Two of these hinge a skate's battery box to the chassis. Measure from the outer face of the box's rear wall, at pin height.

The pin is 10 in diameter and lies 16 behind the wall. It passes two chassis lugs that leave a space of 8 for yours. The chassis' flat front plate stands 32 behind the wall and extends well above and below. The wall is 2 mm stainless sheet with a 4 mm doubler inside; both may be slotted to suit.

On a ramp the front of the box must be free to rise by at least 12°. When people lift the skate, the box, 23 kg with its centre about 120 ahead of the pin, should sag by less than 5° and hang from your part. It gets wet and knocked. 600 a year.

The lug is hinge and stop in one, so its outline does the work. It is laser-cut from 6 mm 304, which leaves 1 mm of play on each side between the chassis lugs and welds well to the stainless box.

It is 46 high with a 10.3 hole. The lower heel reaches 30.5 from the wall, 1.5 short of the chassis, and meets it after 3.8° of sag. The hanging box makes about 13.5 N m per lug, and with some 22 of lever the heel presses with 0.6 kN. The upper heel is cut back to 27, so the box can rise 13.3° before it touches.

A tab, 30 high and 6 deep, goes through wall and doubler and is welded to both. The moment then enters 6 mm of steel and not the thin wall alone, and the tab sets the lug's height during welding.

The model, in build123d:

```python
"""Box lug."""

from build123d import *

TRAY_T = 2
COUPLING_Y = 16
COUPLING_HOLE = 10.3
BOX_LUG_T = 6
BOX_LUG_H = 46
HEEL = 14.5
TOP_HEEL = 11
DOUBLER_T = 4
LUG_TAB = 30

h = BOX_LUG_H / 2
with BuildPart() as lug:
    with BuildSketch():
        Polygon((0, -h), (COUPLING_Y + HEEL, -h), (COUPLING_Y + HEEL, 0), (COUPLING_Y + TOP_HEEL, h), (0, h), align=None)
        Rectangle(TRAY_T + DOUBLER_T, LUG_TAB, align=(Align.MAX, Align.CENTER))
        with Locations((COUPLING_Y, 0)):
            Circle(COUPLING_HOLE / 2, mode=Mode.SUBTRACT)
    extrude(amount=BOX_LUG_T / 2, both=True)

result = lug.part
```
